- Closes the end of the barrel that houses a robot's elbow motor; it comes off when the motor is serviced.
- Datum: the barrel's axis and machined end face.
- The barrel is Ø136 outside and Ø108 inside at the face.
- Four M4 threads, 10 mm deep, on a Ø121 circle at 45° to the vertical.
- A flat rubber seal, 0.8 mm thick when closed, covers the whole ring.
- The motor's back ends 1 mm inside the face.
- The elbow swings past machines and operators' trolleys: it takes knocks, and nothing should catch. It may stand out by 40 mm.
- Coolant mist, dust (IP54).
- 400 a year.

The cover must press a seal evenly, take knocks and offer no edge. I cast it in A356, sand-cast at this volume, with a 4 mm wall. The outside starts flush with the barrel at 136 mm and narrows in a cone to a flat crown 31 mm out, its corners rounded by 6 mm.

The threads lie at 60.5 mm radius, inside the wall, which ends at 64 mm. So each screw has its own boss, joined to the wall, and a recess open to the rim lets the key in from outside. The heads sit 8 mm above the joint, below the outline, where nothing can catch them. Between the screws the wall, which stands 31 mm high, keeps the rim from bowing. The mouths of the recesses are rounded by 2 mm all round, on the pattern, since sharp ones could catch; a larger radius would run into the heads' seats. The corners along each recess's floor have 0.8 mm, which also leaves the seat free.

The joint face is milled from 3 mm of stock, and the head seats are spot-faced. Then it is painted.

CAD program (CadQuery, mm):

```python
"""Barrel cover. z runs outward along the barrel's axis; z = 0 is the cover's joint face, 0.8 mm (the closed seal) outside the barrel's end face."""

import cadquery as cq

BARREL_R = 68
BARREL_PCD = 121
COVER_WALL, COVER_STOCK, SPOT_STOCK = 4, 3, 1.6
BARREL_COVER_H = 31
MOUTH_R, FLOOR_R = 2, 0.8  # of the screws' recesses: the rounding of their mouths, so that nothing catches, and of the corners along their floors; both stay clear of the heads' seats
SCREW_D, HEAD_D = 4.5, 8  # M4: clearance hole, spot face
SEAT = 8


def barrel_cover_shell(wall):
    r, high = BARREL_R - wall, BARREL_COVER_H - wall
    low = -COVER_STOCK - bool(wall)
    points = [(0, low), (r, low), (r - 0.4, 6 - wall / 4), (r - 13, high - 0.01), (1, high), (0, high)]
    bends = cq.selectors.BoxSelector((r - 20, 0, -1), (r, high - 0.005, 1))
    profile = cq.Sketch().polygon(points + points[:1]).vertices(bends).fillet(6 - wall)
    return cq.Workplane("XZ").placeSketch(profile).revolve(360, (0, 0), (0, 1))


def notches(wall):
    """The recess for each screw's head, open to the rim. With a wall, the boss round it."""
    r = HEAD_D / 2 + 1 + wall
    low = -COVER_STOCK - 2 if wall else SEAT + SPOT_STOCK
    outline = (
        cq.Sketch()
        .polygon([(-r, -r), (30, -r), (30, r), (-r, r), (-r, -r)])
        .vertices()
        .fillet(r - 0.5)
    )
    notch = (
        cq.Workplane("XY", origin=(0, 0, low))
        .placeSketch(outline)
        .extrude(95, taper=-3)
        .faces("<Z")
        .edges()
        .fillet(FLOOR_R)  # so the mouth is one smooth line
        .val()
    )
    return (
        cq.Workplane("XY")
        .polarArray(BARREL_PCD / 2, 45, 360, 4)
        .eachpoint(lambda loc: notch.moved(loc))
    )


def is_mouth(edge, skin):
    """Whether a recess opens through a skin at this edge: it lies on the skin's faces, but not on its own edges."""
    middle = cq.Vertex.makeVertex(*edge.positionAt(0.5).toTuple())

    def off(parts):
        return min(part.distance(middle) for part in parts)

    return off(skin.Faces()) < 0.01 < off(skin.Edges())


def cover_shape(wall=0):
    """A cover's outside or, with its wall, its hollow."""
    shell = barrel_cover_shell(wall)
    shape = shell.cut(notches(wall))
    if not wall:
        skin = shell.val()
        shape = shape.edges().filter(lambda e: is_mouth(e, skin)).fillet(MOUTH_R)
    return shape


joint_stock = cq.Workplane("XY").circle(BARREL_R + 5).extrude(-40)

result = (
    cover_shape()
    .cut(cover_shape(COVER_WALL))
    .cut(joint_stock)
    .copyWorkplane(cq.Workplane("XY", origin=(0, 0, SEAT + SPOT_STOCK)))
    .polarArray(BARREL_PCD / 2, 45, 360, 4)
    .cboreHole(SCREW_D, HEAD_D, SPOT_STOCK)
)
```
